- Purpose: connects a hose to the port body of a hydraulic cylinder. Lengths count from the port body's axis, positive towards the hose.
- Port body: S355 round, 15 mm across. Its side seat is 11 mm across with a floor at -2.5 mm. A 6 mm oil passage arrives along the body's axis, square to the seat.
- Hose: swivel nut 9/16-18 for a 37 degree flare, SAE J514 size 6, tightened to 26 Nm.
- The cylinder's barrel runs parallel, its surface 13.85 mm from this part's axis.
- Pressure 207 bar, surges 310 bar; flow up to 9 l/min.
- Exposed to mud and washing.
- Yearly need: 4,000, two on each cylinder.

SAE J514 fixes the hose end: a 14.29 mm thread, a 12.1 mm nose and a 37 degree flare down to 8.1 mm. The rest is mine. I turn it from S355 bar and furnace-braze it into the body.

The shank is 10.95 mm, which leaves 0.05 mm on the diameter for the braze. It is also thinner than the thread's root, so the threading tool runs out freely. A 6 mm bore leaves a wall of about 2.5 mm, and the hose nut's 26 Nm twists that section to about 110 MPa. At 9 l/min the oil moves at 5.3 m/s. Under the thread the bore opens to 7.5 mm.

The 6 mm side hole, centred 2.5 mm from the inner end, is drilled after brazing, through the body's own passage. That way the two holes line up without turning the nipple to a mark. Overall length is 35 mm.

The model, in OpenSCAD:

```openscad
/*
Port nipple. z = 0 is its inner end, 2.5 mm behind the port body's axis; the hose end points to +z.
*/

$fn = 96;

SLIP = 0.05;
OIL_D = 6; // passages
SEAT_D = 11; // brazed seat, which bears the hose nut's 26 Nm; its floor lies past the body's axis
SEAT_FLOOR = 2.5;
NIPPLE_L = 35;
JIC_D = 14.29;
JIC_L = 14.1;
JIC_BORE = 7.5;
JIC_NOSE_D = 12.1;
JIC_NOSE_L = 5;
JIC_TIP_D = 8.1;
JIC_ANGLE = 37;
FLARE_L = (JIC_NOSE_D - JIC_TIP_D) / 2 / tan(JIC_ANGLE);
JIC_CHAMFER = (JIC_D - JIC_NOSE_D) / 2;

thread = NIPPLE_L - JIC_L;
nose = NIPPLE_L - JIC_NOSE_L;

eps = 0.01;

module nipple() {
    difference() {
        rotate_extrude()
            polygon([
                [0, 0],
                [(SEAT_D - SLIP) / 2, 0],
                [(SEAT_D - SLIP) / 2, thread],
                [JIC_D / 2, thread],
                [JIC_D / 2, nose - JIC_CHAMFER],
                [JIC_NOSE_D / 2, nose],
                [JIC_NOSE_D / 2, NIPPLE_L - FLARE_L],
                [JIC_TIP_D / 2, NIPPLE_L],
                [0, NIPPLE_L],
            ]);
        translate([0, 0, -eps])
            cylinder(d = OIL_D, h = NIPPLE_L + 2 * eps);
        translate([0, 0, thread])
            cylinder(d = JIC_BORE, h = JIC_L + eps);
    }
}

// The body's passage runs on through the wall
module passage() {
    translate([0, 0, SEAT_FLOOR])
        rotate([0, -90, 0])
            cylinder(d = OIL_D, h = SEAT_D);
}

difference() {
    nipple();
    passage();
}
```
